Housing over the left drive wheel of a robot vacuum; it carries the wheel's swinging arm.
- Datum: x outward from the robot's centre plane, y forward from the axle, z from the floor.
- Chassis face at z 22; screws at (97, -26), (97, 69), (137, -45); 2.8 mm pegs at (98, -33), (98, 64).
- Tyre: 68 × 18, centred at x 116, z 34.
- Arm: pivots on a 4 mm pin at y 68, z 28, between faces 30 mm apart (x 105 to 135), and drops 22°. Its case fills x 126 to 141 and tops out at z 56, where it must stop.
- Its motor, 24.4 mm across at y 48, z 39, sticks out inboard.
- Its horn, 2 mm thick at x 140, rises to a spring hook at y 54, z 70.5. The spring runs rearward, spans 82.5 mm and pulls 12.6 N.
- A microswitch with holes 6.5 mm apart senses the dropped arm. It is pressed by a 2.4 mm finger that reaches inboard from the horn to x 130, and lies at y 56, z 68.5 when the arm is up; the finger too has to pass the roof when the arm goes in.
- Cover above at z 74.5.
- 30,000 a year.

The arm has to go in from below and the mould has to open, so the housing is a hood, open downward, with 2 mm walls. It is injection moulded in PC-ABS, since it takes the wheel's knocks.

The roof lies at z 56.5, with a higher arch of 36 mm inside radius over the tyre, 2 mm clear of it. A pad under the roof meets the arm's case at z 56. The horn passes through a slot in the roof, and the slot's rear end stops the arm after 22°.

The spring's eye stands 12 mm above the roof. The pull bends its foot with 12.6 × 12 = 151 N·mm; at about 11 × 2.4 mm that is 3 MPa. Eye and pivot holes need slides.

A notch in the inboard wall lets the motor swing. One peg has a round hole and the other a slot, so the wheel is aligned without the pegs fighting each other.

The model, in CadQuery:

```python
"""Left wheel housing: the right one, drawn with x outward, then mirrored, so that the finished part lies at negative x."""

import math
import cadquery as cq

WALL = 2
DRAFT, SHUT_OFF = 0.6, 3.2  # on walls, and on edges along which the halves of a mould meet
BLEND = WALL / 2
SCREW = dict(d=2.9, length=9.5, head=5.5, high=2.4, pilot=2.3, clear=3.4, boss=6.4)
MICROSWITCH = dict(length=12.8, high=6.5, thick=5.8, pitch=6.5, plunger=-1.5, free=7.2, pressed=5.75)  # trips at 6.4, ends at 5.1
PIN_PRESS = 0.02
GLUE_GAP = 0.1


def polar(r, angle, centre=(0, 0)):
    return centre[0] + r * math.cos(math.radians(angle)), centre[1] + r * math.sin(math.radians(angle))


def bearing_to(a, b):
    return math.degrees(math.atan2(b[1] - a[1], b[0] - a[0]))


TRACK = 232
TYRE_D = 68
TYRE_W = 18
ARM_X, ARM_DEPTH, ARM_SWING = 126, 13, 22
AXLE, PIVOT, PIVOT_PIN = (0, TYRE_D / 2), (68, 28), (4, 35)
HORN, HORN_W, SPRING_EYE_Y, HOOK_HOLE = (54, 70.5), 7, -31, 2.5
HORN_X = ARM_X + ARM_DEPTH + WALL / 2
WELL = [(103, -39), (145.5, -39), (145.5, 64.6), (137, 64.6), (137, 75.4), (103, 75.4)]
WELL_R, WELL_Z, WELL_ROOF_Z, WELL_SCREWS, WELL_PEGS = 3.6, 22, 56.5, [(97, -26), (97, 69), (137, -45)], [(98, -33), (98, 64)]
FINGER, FINGER_D, FINGER_X = (56, 68.5), 2.4, 130  # on the horn; it presses the drop switch when the wheel hangs free
FINGER_END_Y = polar(math.dist(PIVOT, FINGER), bearing_to(PIVOT, FINGER) + ARM_SWING, PIVOT)[0] - FINGER_D / 2
DROP_SWITCH = (FINGER_X - 0.2, FINGER_END_Y - MICROSWITCH["pressed"])


def block(x0, x1, y0, y1, z0, z1, draft=0):
    """A block that has its full size at the level z0 and narrows toward z1."""
    base = cq.Workplane("XY", origin=((x0 + x1) / 2, (y0 + y1) / 2, z0))
    return base.rect(x1 - x0, y1 - y0).extrude(z1 - z0, taper=draft)


def slope(height, draft=DRAFT):
    return height * math.tan(math.radians(draft))


def well(height, by=0):
    """The drafted well, or the room within a wall of that thickness."""
    (x0, y0), (x1, _), (_, y1), (x2, _), (_, y2), _ = WELL
    x0, y0, x1, y1, x2, y2 = x0 + by, y0 + by, x1 - by, y1 - by, x2 - by, y2 - by
    corners = [(x0, y0), (x1, y0), (x1, y1), (x2, y1), (x2, y2), (x0, y2)]
    outline = (
        cq.Sketch()
        .polygon(corners + corners[:1])
        .vertices("<X or >X or <Y or >Y")
        .fillet(WELL_R - by)
        .reset()
        .vertices(cq.selectors.NearestToPointSelector((x2, y1, 0)))
        .fillet(BLEND + by)
        .reset()
    )
    return cq.Workplane("XY", origin=(0, 0, WELL_Z)).placeSketch(outline).extrude(height, taper=DRAFT)


def ear(a, b, r):
    middle = ((a[0] + b[0]) / 2, (a[1] + b[1]) / 2, WELL_Z)
    return cq.Workplane("XY", origin=middle).slot2D(math.dist(a, b) + 2 * r, 2 * r, bearing_to(a, b)).extrude(5, taper=DRAFT)


MOTOR_NOTCH = (31.5, 61.5)
ARM_TOP_Z = AXLE[1] + 22
HORN_SLOT_Y = 36.8


def motor_notch():
    return block(WELL[0][0] - 2, WELL[0][0] + 5, MOTOR_NOTCH[0] - 1.5, MOTOR_NOTCH[1] + 0.5, WELL_Z, 53, SHUT_OFF)


def wheel_box(by):
    """The wheel's housing with the arch over its tyre, or the room within a wall of that thickness."""
    r, cheek = BLEND + WALL - by, TRACK / 2 + TYRE_W / 2 + 1.4 + WALL - by
    roof, side = WELL_ROOF_Z + WALL - by, WELL[0][0] + by
    arch_r, arch_z = TYRE_D / 2 + 4 - by, WELL_ROOF_Z - 3
    half = math.sqrt(arch_r ** 2 - (arch_z - AXLE[1]) ** 2)
    dome = (
        cq.Workplane("YZ", origin=(90, 0, 0))
        .moveTo(half, arch_z)
        .threePointArc((0, AXLE[1] + arch_r), (-half, arch_z))
        .close()
        .extrude(50)
        .intersect(block(side, cheek + slope(WELL_ROOF_Z - WELL_Z), -50, 50, WELL_Z, 80, DRAFT))
    )
    dome = dome.edges("not %LINE").edges(">X").fillet(r)

    def on_dome(edge):
        c = edge.Center()
        return side + 1 < c.x < cheek + 2.5 and abs(c.y) < 31

    box = well(roof - WELL_Z, by).union(dome)
    box = box.edges().filter(lambda e: abs(e.Center().z - roof) < 0.1 and on_dome(e)).fillet(BLEND)
    return box.edges().filter(lambda e: e.Center().z > roof - 0.1 and not on_dome(e)).fillet(r)


def make_right_wheel_housing():
    """Drawn in place on the robot."""
    top, slot_end = WELL_ROOF_Z + WALL, HORN[0] + HORN_W / 2 + 0.3
    floor = cq.Workplane("XY", origin=(0, 0, WELL_Z))
    housing = wheel_box(0)

    ears = [ear(at, to, 4.2) for at, to in zip(WELL_SCREWS, ((105, -26), (105, 67.5), (137, -37)))]
    ears += [ear((x, y), (WELL[0][0] + 1, y + 2), 3.2) for x, y in WELL_PEGS]
    flange = (
        block(80, 160, -60, 90, WELL_Z, WELL_Z + WALL, DRAFT)
        .union(well(9))
        .edges(cq.selectors.BoxSelector((90, -50, WELL_Z + WALL - 0.1), (150, 80, WELL_Z + WALL + 0.1)))
        .fillet(BLEND)
    )
    for lug in ears:
        housing = housing.union(flange.intersect(lug))

    # two pegs of the chassis align the wheel
    housing = housing.cut(floor.pushPoints(WELL_PEGS[:1]).circle(2.9 / 2).extrude(WALL))
    housing = housing.cut(floor.pushPoints(WELL_PEGS[1:]).slot2D(3.5, 2.9, 90).extrude(WALL))
    housing = housing.cut(wheel_box(WALL)).cut(motor_notch())

    housing = housing.union(block(ARM_X + 3, ARM_X + 5, -6, 6, ARM_TOP_Z - slope(3), WELL_ROOF_Z))  # upper stop
    housing = housing.cut(block(HORN_X - 1.6, HORN_X + 1.6, HORN_SLOT_Y, slot_end, WELL_ROOF_Z, top))  # its rear end is the lower stop
    housing = housing.cut(block(FINGER_X - 0.6, HORN_X, FINGER[0] - 1.8, slot_end, WELL_ROOF_Z, top))

    eye_at, eye_r = (SPRING_EYE_Y, HORN[1]), HORN_W / 2
    foot_at, foot_r = (SPRING_EYE_Y, top - 4), 6
    lean = math.degrees(math.asin((foot_r - eye_r) / math.dist(eye_at, foot_at)))
    eye = (
        cq.Workplane("YZ", origin=(HORN_X - 2, 0, 0))
        .moveTo(*polar(foot_r, lean, foot_at))
        .lineTo(*polar(eye_r, lean, eye_at))
        .threePointArc(polar(eye_r, 90, eye_at), polar(eye_r, 180 - lean, eye_at))
        .lineTo(*polar(foot_r, 180 - lean, foot_at))
        .close()
        .moveTo(*eye_at)
        .circle(HOOK_HOLE / 2)
        .extrude(4)
        .intersect(block(HORN_X - 1.2, HORN_X + 1.2, -50, 0, top - 0.5, 80, DRAFT))
    )
    housing = housing.union(eye)

    switch_pegs = (
        cq.Workplane("XY", origin=(*DROP_SWITCH, top))
        .pushPoints([(-MICROSWITCH["pitch"] / 2, 0), (MICROSWITCH["pitch"] / 2, 0)])
        .circle((2 - GLUE_GAP) / 2)
        .extrude(3)
    )
    housing = housing.union(switch_pegs)

    pin = cq.Workplane("YZ", origin=(100, 0, 0)).moveTo(*PIVOT).circle((PIVOT_PIN[0] - PIN_PRESS) / 2).extrude(40)
    return housing.cut(pin).cut(floor.pushPoints(WELL_SCREWS).circle(SCREW["clear"] / 2).extrude(WALL))


right = make_right_wheel_housing()

result = right.mirror("YZ")
```
